A ball screw turns inside a hollow piston rod at up to 3,000 rpm. With the leg closed, its free end reaches some 320 mm beyond the nut and would whip. Design the piece that steadies it.

The screw is 16 mm thick and ends in a journal of 9.96 mm diameter, 12 mm long, with an M5 thread in its end. The rod's bore is 20.575 mm, drawn but not machined, and slides past the tip at 250 mm/s. At the rod's lower end the bore narrows to 18 mm. During bench assembly the same piece must keep the nut from running off the screw. 300 a year.

The guide rubs at about 3 m/s (π × 20.2 mm × 50 turns a second) on a plain tube bore. Acetal slides there without scoring the steel. It is a simple sleeve, turned from rod.

The outside is 20.2 mm. That leaves 0.375 mm in the rod's bore, enough for a drawn tube, yet it holds the tip close to the middle. It is also wider than the 18 mm neck below, so the nut can't run off the screw.

The bore is 10.1 mm, an easy slip fit on the journal. At 12 mm long the sleeve fills the journal, and a washer under an M5 screw holds it against the shoulder. All edges have 0.5 mm chamfers, so that the rod slides over it without catching.

The model, in FreeCAD:

```python
"""Tip guide. Steadies the screw's free end in the rod, and keeps the nut from running off."""

import FreeCAD as App
import Part
from FreeCAD import Vector

LEAD_IN = 0.5  # chamfer on bores, spigots and shaft ends
PILOT_PLAY = 0.1  # added to the bore for a pilot
TIP_JOURNAL_D = 10
TIP_L = 12
TIP_D = 20.2


def sleeve_section(bore, outside, length, edge):
    """Half of the sleeve's section in the XZ plane, with its corners broken."""
    ri = bore / 2
    ro = outside / 2
    points = [
        Vector(ri + edge, 0, 0),
        Vector(ro - edge, 0, 0),
        Vector(ro, 0, edge),
        Vector(ro, 0, length - edge),
        Vector(ro - edge, 0, length),
        Vector(ri + edge, 0, length),
        Vector(ri, 0, length - edge),
        Vector(ri, 0, edge),
    ]
    return Part.Face(Part.makePolygon(points + points[:1]))


section = sleeve_section(TIP_JOURNAL_D + PILOT_PLAY, TIP_D, TIP_L, LEAD_IN)

result = section.revolve(Vector(0, 0, 0), Vector(0, 0, 1), 360)
Part.show(result)
```
